We need the ring that turns a key's motion into jaw travel in a six-jaw chuck. Take the rear thrust face as height 0, with the jaws above.

It turns on a 55.98 mm hub, between that face (out to 71 mm diameter) and a ceiling at 10.8, inside a 104 mm cavity. Below it, at height -8.5, lies a radial bevel pinion: 10 teeth, module 1.88 at 51.7 mm radius, 25° pressure angle, tip radius 11.56 and tooth thickness 3.39 there, tapering to the chuck's axis. Its teeth start at 36 mm radius. It must turn 5.5 times per turn of the ring, with 6.9 kN at the teeth.

The jaws' teeth are 3.2 mm thick, 6 mm apart, and reach down from height 11 to 8.5. Each jaw takes up to 5 kN, and each sits 1 mm further out than the last, anticlockwise from the front. They must not creep back when the key is removed. Yearly need: 400.

Hard flanks on a tough core are the main demand, so the ring is case-hardened 16MnCr5. It is turned, both sets of teeth are milled, and the bore, thrust faces and spiral are finished after hardening.

The pinion's ratio fixes 55 bevel teeth. Their gaps have round roots, which eases the notch, and 0.2 mm of backlash. In front runs a spiral of 6 mm pitch, 2.5 mm high. Its 2.7 mm wall leaves a 3.3 mm groove for the 3.2 mm jaw teeth. The lead angle is at most about 2°, so friction holds the jaws.

The spiral is a chain of true arcs centred on the corners of a small hexagon, simple to mill and grind. Between the spiral's floor and the bevel roots 4.8 mm of steel remains at the rim, the thinnest place. The ring is 10.7 mm thick from thrust face to crest, which leaves 0.1 mm of end play in all. The 56 mm bore has 0.02 mm of play.

The part in CadQuery (millimetres):

```python
"""Scroll. The brief's height 0 lies at z = 27.5 (HUB_Z); the jaws are toward +z."""

from math import cos, pi, radians, sin, tan
import cadquery as cq

JAWS = 6
JAW_ANGLE = 360 / JAWS
CAVITY_Z = 38.3
HUB_D, HUB_Z = 56, 27.5
LEAD_IN = 0.8  # on the hub and in the scroll's bore; the two chamfers form an oil channel
PLAY = 0.05  # at each thrust face
MODULE, PINION_TEETH, WHEEL_TEETH, PRESSURE = 1.88, 10, 55, 25
SHIFT, PINION_ADD, WHEEL_ADD, TIP_GAP = 0.25, 1.15, 0.7, 0.2  # in modules
BACKLASH, TOE = 0.2, 36
HEEL = MODULE * WHEEL_TEETH / 2
PITCH_R = MODULE * PINION_TEETH / 2
TIP_R = PITCH_R + PINION_ADD * MODULE
TOOTH_W = MODULE * (pi / 2 + 2 * SHIFT * tan(radians(PRESSURE)))
PINION_Z = 19
PITCH, SPIRAL_W, SPIRAL_H = 6, 2.7, 2.5
SPIRAL_R, SPIRAL_ARCS = 29, 23
STEP = PITCH / JAWS
SCROLL_BACK, SCROLL_FRONT = HUB_Z + PLAY, CAVITY_Z - PLAY
CREST = PITCH_R - WHEEL_ADD * MODULE  # of the bevel teeth, over the pinion's axis
NOSE_R = 17
FIRST_TOOTH = 3.5
SCROLL_TURN = 360 * (SPIRAL_R + STEP + PITCH / 2 - NOSE_R - FIRST_TOOTH) / PITCH
FIRST_GAP = -SCROLL_TURN % (360 / WHEEL_TEETH)  # puts a gap of the scroll's bevel teeth over the pinion
SEAM = FIRST_GAP + 14 * 360 / WHEEL_TEETH  # start of the revolved blank: in a tooth gap, clear of the spiral's ends


def polar(r, angle):
    return cq.Vector(r * cos(radians(angle)), r * sin(radians(angle)), 0)


def spiral_arc(i):
    """Centre, radius and start angle of one arc of the spiral's middle line."""
    return polar(STEP, i * JAW_ANGLE + 90), SPIRAL_R + i * STEP, (i - 0.5) * JAW_ANGLE


def spiral_point(i, part, side):
    """Point at a part of one arc's length; side is 1 on the outer flank, 0 on the middle line, -1 on the inner flank."""
    centre, r, start = spiral_arc(i)
    return centre + polar(r + side * SPIRAL_W / 2, start + part * JAW_ANGLE)


def wheel_root():
    """Height over the pinion's axis, and radius, of the round root between the scroll's teeth."""
    a = radians(PRESSURE)
    floor = TIP_R + TIP_GAP * MODULE
    radius = ((TOOTH_W + BACKLASH) / 2 - (floor - PITCH_R) * tan(a)) * cos(a) / (1 - sin(a))
    return floor - radius, radius


height, radius = wheel_root()
foot = cq.Vector(0, height, 0) + polar(radius, PRESSURE)
mouth = foot + polar(3 * MODULE, PRESSURE - 90)


def gap_section(x):
    """Outline of a tooth gap at x, shrinking towards the pinion's axis."""
    s = x / HEEL
    return (
        cq.Workplane("YZ", origin=(x, 0, PINION_Z))
        .moveTo(s * foot.x, s * foot.y)
        .lineTo(s * mouth.x, s * mouth.y)
        .lineTo(-s * mouth.x, s * mouth.y)
        .lineTo(-s * foot.x, s * foot.y)
        .threePointArc((0, s * (height + radius)), (s * foot.x, s * foot.y))
        .close()
        .val()
    )


gap = cq.Solid.makeLoft([gap_section(TOE - 1), gap_section(HEEL + 1)], True)

floor = SCROLL_FRONT - SPIRAL_H
blank = (
    cq.Workplane("XZ")
    .polyline([
        (HEEL, PINION_Z + CREST), (TOE, PINION_Z + CREST * TOE / HEEL), (TOE, SCROLL_BACK),
        (HUB_D / 2 + LEAD_IN, SCROLL_BACK), (HUB_D / 2, SCROLL_BACK + LEAD_IN),
        (HUB_D / 2, SCROLL_FRONT), (HEEL, SCROLL_FRONT),
    ])
    .close()
    .revolve(360, (0, 0, 0), (0, 1, 0))
    .rotate((0, 0, 0), (0, 0, 1), SEAM)
)

# the groove: a disc around the spiral, whose outline runs out along the outer flank
# and back along the inner one, with round ends
last = SPIRAL_ARCS - 1
start = spiral_point(0, 0, 1)
groove = (
    cq.Workplane("XY", origin=(0, 0, floor))
    .circle(HEEL + PITCH)
    .moveTo(start.x, start.y)
)
for i in range(SPIRAL_ARCS):
    groove = groove.threePointArc(spiral_point(i, 0.5, 1), spiral_point(i, 1, 1))
groove = groove.threePointArc(
    spiral_point(last, 1, 0) + polar(SPIRAL_W / 2, (last + 0.5) * JAW_ANGLE + 90),
    spiral_point(last, 1, -1),
)
for i in reversed(range(SPIRAL_ARCS)):
    groove = groove.threePointArc(spiral_point(i, 0.5, -1), spiral_point(i, 0, -1))
groove = (
    groove.threePointArc(spiral_point(0, 0, 0) + polar(SPIRAL_W / 2, -0.5 * JAW_ANGLE - 90), start)
    .close()
    .extrude(2 * SPIRAL_H)
)

result = (
    blank.cut(groove)
    .copyWorkplane(cq.Workplane("XY"))
    .polarArray(0, FIRST_GAP, 360, WHEEL_TEETH)
    .cutEach(lambda loc: gap.moved(loc))
)
```
